An underwater motor drives a pump through a coupling that must stay dry. This part joins the motor to the pump's bearing housing and encloses the coupling.

Datum: the housing's flange face, forward positive; all centred on the shaft.
- Housing: flange 50.8 mm square; spigot 37.96 mm in diameter and 5 mm long, with a 38 × 2 mm O-ring round it; M4 clearance holes on a 41 mm square, screwed from the motor's side.
- Motor: 50 mm in diameter, face at 15.8 mm, pilot 21 mm in diameter and 2 mm long, four M4 threads on a 30 mm circle.
- Motor gasket: nitrile, 1 mm thick, 37.5 mm inside and 48 mm outside.
- Coupling: 20 mm in diameter, reaching to 9 mm.
- Loads: 2 N·m; 205 N from the motor's mass on water entry.
- Sea water outside, at 1 m depth.
- 600 buoys a year, two in each.

Motor and pump shafts have to line up, so both locating bores are cut in one chucking: 38 mm for the housing's spigot and 21 mm for the motor's pilot. The blank is a slice of 50.8 mm square aluminium 6061 bar, whose faces stay as they are and match the flange. It is anodised against sea water.

The large bore is 10 mm deep, which leaves 1 mm beyond the coupling. The motor's four screws go in from inside it, through a 5.8 mm web, so their heads are dry.

At the mouth, a 41.1 mm recess, 2.6 mm deep, squeezes the O-ring from 2 to about 1.57 mm. On the other face a land of 37 mm stands 0.8 mm proud. The motor seats metal to metal on it, and the gasket outside is squeezed by 0.2 mm and no more.

The housing's screws lie 29 mm from the axis, so their 7 mm heads clear the motor by 0.5 mm.

The part in FreeCAD (millimetres):

```python
"""Motor mount."""

import FreeCAD as App
import Part
from FreeCAD import Vector

CLEAR_M4 = 4.5
SQUARE, SQUARE_CORNER, MOUNT_SCREW, SPIGOT_D = 50.8, 68, 20.5, 38
MOUNT_L = 15
MOUNT_WEB = 5
RING_GROOVE = (41.1, 2.6)
MOTOR_PILOT = 21
MOTOR_PCD = 30
MOTOR_LAND = (37, 0.8)
MOUNT_TOP = MOUNT_L + MOTOR_LAND[1]
MOUNT_BORE = [
    (RING_GROOVE[0] / 2 + 0.3, 0), (RING_GROOVE[0] / 2, 0.5), (RING_GROOVE[0] / 2, RING_GROOVE[1]), (SPIGOT_D / 2, RING_GROOVE[1]),
    (SPIGOT_D / 2, MOUNT_L - MOUNT_WEB), (MOTOR_PILOT / 2, MOUNT_L - MOUNT_WEB), (MOTOR_PILOT / 2, MOUNT_TOP)]
MOUNT_FACE = [(MOTOR_LAND[0] / 2, MOUNT_TOP), (MOTOR_LAND[0] / 2, MOUNT_L), (SQUARE_CORNER / 2, MOUNT_L)]


def square(half):
    return [(x, y) for x in (half, -half) for y in (half, -half)]


def meridian(outline):
    """The half section of a round piece, from (radius, z) corners."""
    points = [Vector(r, 0, z) for r, z in outline]
    return Part.Face(Part.makePolygon(points + points[:1]))


MOTOR_SCREWS = [(MOTOR_PCD / 2 * x, MOTOR_PCD / 2 * y) for x, y in ((1, 0), (0, 1), (-1, 0), (0, -1))]

section = meridian([(SQUARE_CORNER / 2, 0), *MOUNT_BORE, *MOUNT_FACE])
mount = section.revolve(Vector(0, 0, 0), Vector(0, 0, 1), 360)
mount = mount.common(Part.makeBox(SQUARE, SQUARE, MOUNT_TOP, Vector(-SQUARE / 2, -SQUARE / 2, 0)))
holes = [Part.makeCylinder(CLEAR_M4 / 2, MOUNT_TOP + 2, Vector(x, y, -1))
         for x, y in square(MOUNT_SCREW) + MOTOR_SCREWS]
mount = mount.cut(holes).removeSplitter()

result = mount
Part.show(result)
```
